Two parallel side shafts in a robot's wrist each take their drive from a large gear on the forearm's axis, 47 mm away. Both large gears have 68 teeth, module 1, 20° and a 70 mm tip circle. One lies at 0 to 8 mm, the other at 11 to 19 mm, measured from the shafts' nut. The first drives one side shaft, the second the other. I want one part number for both places.

Each shaft has a plain seat of 11.02 mm. There the gear fills the 19 mm between the nut and an 18 mm spacer ring, and passes on the nut's clamping force. The pocket round it is 32 mm wide.

Peak torque is 2.7 Nm, reversing, at up to 2,500 rpm in grease. 800 a year.

One gear can serve both planes if its teeth stand at one end of a 19 mm sleeve: turned round, they move from 0–8 mm to 11–19 mm. That is the whole shape.

The centre distance gives 26 teeth and a 28 mm tip circle, with 2 mm to the pocket's wall. The sleeve runs past the other large gear, whose tips come within 47 − 35 = 12 mm of the shaft's axis. A hub of 18 mm diameter leaves 3 mm there, and matches the spacer ring that it presses on.

Peak load is 2.7 / 0.013 = 208 N, about 208 / (8 × 0.34) = 76 MPa at the tooth root. The gear is 16MnCr5, hobbed and case-hardened. Its flanks are then ground, since the teeth are only 0.015 mm thin for backlash, and hardening can warp them by more. The 11 mm bore is ground and goes on 0.02 mm tight, warmed, since the hub's wall is only 3.5 mm.

CAD program (FreeCAD, mm):

```python
"""Side gear."""

import math
import FreeCAD as App
import Part
from FreeCAD import Vector

EDGE = 0.5  # lead-in of seats and shaft ends
BACKLASH = 0.015


def polar(radius, angle, level=0):
    return Vector(radius * math.cos(math.radians(angle)), radius * math.sin(math.radians(angle)), level)


def tip(teeth, module=1):
    return module * (teeth + 2)


MODULE = 1
SIDE_TEETH = 26
SPUR_FACE = 8
SPUR_LEVELS = (608, 619)
SIDE_GEAR_LENGTH = SPUR_LEVELS[1] + SPUR_FACE - SPUR_LEVELS[0]  # one gear serves both axes, with its hub forward or back
HUB = 18
BORE = 11


def turned(points):
    """Revolves a closed outline of (radius, z) points about z."""
    corners = [Vector(r, 0, z) for r, z in points]
    profile = Part.Face(Part.makePolygon(corners + corners[:1]))
    return profile.revolve(Vector(0, 0, 0), Vector(0, 0, 1), 360)


def flank(module, teeth, backlash=BACKLASH):
    """(radius, half the tooth's angle) from the root to the tip of a 20 degree involute."""
    pitch, pressure = module * teeth / 2, math.radians(20)
    base, root, top = pitch * math.cos(pressure), pitch - 1.25 * module, pitch + module

    def involute(r):
        angle = math.acos(min(base / r, 1))
        return math.tan(angle) - angle

    half = (math.pi / 2 - backlash) / teeth + involute(pitch)
    return [(r, math.degrees(half - involute(r))) for r in (root, base, (base + top) / 2, top)]


def hobbed(blank, teeth, start, end, module=MODULE):
    """Cuts the gaps of a spur gear; a tooth points along x."""
    side = [(r, 180 / teeth - a) for r, a in flank(module, teeth)]
    left, right = ([polar(r, way * a, start) for r, a in side] for way in (1, -1))
    top, angle = side[-1]
    outside = [left[3], polar(top + module, angle, start), polar(top + module, -angle, start), right[3]]
    edges = [
        Part.Arc(left[1], left[2], left[3]).toShape(),
        *Part.makePolygon(outside).Edges,
        Part.Arc(right[3], right[2], right[1]).toShape(),
        *Part.makePolygon([right[1], right[0], left[0], left[1]]).Edges,
    ]
    gap = Part.Face(Part.Wire(edges)).extrude(Vector(0, 0, end - start))
    gaps = [gap.rotated(Vector(0, 0, 0), Vector(0, 0, 1), (k + 0.5) * 360 / teeth) for k in range(teeth)]
    return blank.cut(gaps)


outer, hub, bore = tip(SIDE_TEETH, MODULE) / 2, HUB / 2, BORE / 2

piece = turned([
    (bore + EDGE, 0),
    (outer - EDGE, 0),
    (outer, EDGE),
    (outer, SPUR_FACE - EDGE),
    (outer - EDGE, SPUR_FACE),
    (hub, SPUR_FACE),
    (hub, SIDE_GEAR_LENGTH - EDGE),
    (hub - EDGE, SIDE_GEAR_LENGTH),
    (bore + EDGE, SIDE_GEAR_LENGTH),
    (bore, SIDE_GEAR_LENGTH - EDGE),
    (bore, EDGE),
])
# the seam of the turned faces lies in a gap, so each tooth keeps whole faces
piece = piece.rotated(Vector(0, 0, 0), Vector(0, 0, 1), 180 / SIDE_TEETH)

result = hobbed(piece, SIDE_TEETH, 0, SPUR_FACE)
Part.show(result)
```
